The ceramic body of our capacitor chips if someone sets it down hard on its edge. I'd like a bumper at each end, so two per unit and 6,000 a year.

Zero is the ceramic's end face. The ceramic is 62 mm across, with a 0.5 mm chamfer. A copper foot, 60 mm across and 0.8 thick, is brazed on that face. Beyond the foot the copper curves in from 55.2 mm diameter to a 52 mm sleeve. The bumper is fitted last, over the sleeve, and can't be heated or glued, because the ceramic must stay clean.

It must stay put on its own and not creep along the ceramic. Leave at least 45 mm of the 55 mm long ceramic bare between the two bumpers. The fitted diameter may be 75 mm at most. The surface reaches 125 °C next to 7.5 kV of RF.

Fitted cold, without glue, and holding at 125 °C: that suits a stretched silicone ring, compression-moulded.

The main bore is moulded at 58 mm and goes onto 62 mm ceramic, a stretch of 6.9% when cold. Silicone grows by about 0.025% per °C, so by 2.6% from 20 to 125 °C, which still leaves a stretch of about 4% when hot. A 60.5 mm bore would be stretched by only 2.5%: at 125 °C it would go slack, and the ring could slip off the end.

A lip 1.2 mm thick hooks behind the copper foot. Its hole is moulded at 53 mm and opens to about 57 mm on the ceramic, so it catches the 60 mm foot and clears the curve next to it. A 55.5 mm hole would open to over 59 mm and barely catch the foot. The lip stops the ring from creeping towards the middle.

The ring is 5.5 mm high. Lip and foot take 2 mm of that, so 3.5 mm covers the ceramic at each end and 48 mm stays bare.

Moulded at 65 mm outside, it grows to about 68.6 mm when stretched, within the 75 mm allowed. It then stands 3.3 mm proud of the ceramic, so the rubber lands first. The outer edges are rounded to 0.6 mm.

The part in build123d (millimetres):

```python
"""Guard ring, as moulded. Z = 0 is the lip's outer face; the ceramic's end face lies at Z = 2."""

from build123d import *

ENVELOPE_D = 62
GUARD_D, GUARD_H, GUARD_HOLE, GUARD_R = 65, 5.5, 53, 0.6
GUARD_LIP, GUARD_STRETCH = 1.2, 4  # still grips at 125 C, where silicone has grown by 2.6%


def rod(d, z0, z1, mode=Mode.ADD):
    """A cylinder on the axis of the piece that is being built."""
    with Locations((0, 0, (z0 + z1) / 2)):
        Cylinder(d / 2, z1 - z0, mode=mode)


def bore(d, z0, z1):
    rod(d, z0, z1, Mode.SUBTRACT)


with BuildPart() as ring:
    rod(GUARD_D, 0, GUARD_H)
    fillet(ring.edges().filter_by(GeomType.CIRCLE), GUARD_R)
    bore(ENVELOPE_D - GUARD_STRETCH, GUARD_LIP, GUARD_H)
    bore(GUARD_HOLE, 0, GUARD_LIP)

result = ring.part
```
